- Covers the rear of a small motor and its plugs at the back of a robot's elbow, against welding spatter and dust (IP54).
- Datum: the housing's rear face and the roll axis.
- The opening to be covered is 123 mm wide and 78 mm high, with rounded ends.
- The motor is 40 mm square, centred 36 mm to one side, and stands out 38 mm with its sockets. Plugs and bent wires need another 25 mm.
- The housing has four M4 threads, 52 mm to each side and 41 mm above and below the axis. Liquid gasket seals the joint between cap and housing.
- Three leads leave to the rear through a bought grommet for a 28 mm hole, away from the motor.
- Taken off for service. 1,000 a year.

A deep, closed shape that is needed a thousand times a year pays for a simple mould. ABS of flame class V0 is chosen because of the spatter.

The cap is 132 mm wide, 88 mm high and 72 mm deep, with an even 3 mm wall. Inside it has 69 mm, which leaves 31 mm behind the motor's sockets. Its ends are nearly half-round, like the opening, and the four screws sit in the corners this leaves free, on flat ears flush with the mouth. Over the ears it measures 93 mm.

The sides have 1° of draft, and the rear edge is rounded with 24 mm. The grommet's hole is in the rear wall, 20 mm off the axis on the side away from the motor. It opens in the direction of draw, like everything else here, so the mould needs no slides.

The model, in CadQuery:

```python
"""Roll motor cap."""

import cadquery as cq

CLEAR = 4.5
CAP_SCREWS = [(u, v) for u in (-52, 52) for v in (-41, 41)]
CAP_WALL = 3
ROLL_CAP, ROLL_CAP_R = (132, 88, 72), 24  # wide, high, deep
CAP_PORT, CAP_PORT_D = (20, 0), 28  # the plugs of the three leads pass it


def roll_cap_body(wall=0):
    w, h, deep = ROLL_CAP
    profile = cq.Sketch().rect(w - 2 * wall, h - 2 * wall).vertices().fillet(h / 2 - 1 - wall).reset()
    return (
        cq.Workplane("XY")
        .placeSketch(profile)
        .extrude(deep - wall, taper=1)
        .faces(">Z")
        .edges()
        .fillet(ROLL_CAP_R - wall)
    )


def flange():
    h = ROLL_CAP[1]
    u, v = CAP_SCREWS[-1]
    quarter = [(u - 16, h / 2 + 0.5), (u - 6, v + 5.5), (u + 5.5, v + 5.5)]
    half = [(-x, y) for x, y in quarter[::-1]] + quarter
    holes = cq.Workplane("XY").pushPoints(CAP_SCREWS).circle(CLEAR / 2).extrude(CAP_WALL)
    return (
        cq.Workplane("XY")
        .polyline(half + [(x, -y) for x, y in half[::-1]])
        .close()
        .extrude(CAP_WALL)
        .edges("|Z")
        .filter(lambda e: abs(abs(e.Center().x) - (u - 6)) < 0.1)
        .fillet(4)
        .edges("|Z and (>X or <X)")
        .fillet(5)
        .cut(holes)
    )


port = (
    cq.Workplane("XZ")
    .polyline([(0, 60), (CAP_PORT_D / 2 - 0.2, 60), (CAP_PORT_D / 2 + 0.2, 80), (0, 80)])
    .close()
    .revolve(360, (0, 0, 0), (0, 1, 0))
    .translate((*CAP_PORT, 0))
)

result = roll_cap_body().union(flange()).cut(roll_cap_body(CAP_WALL)).cut(port)
```
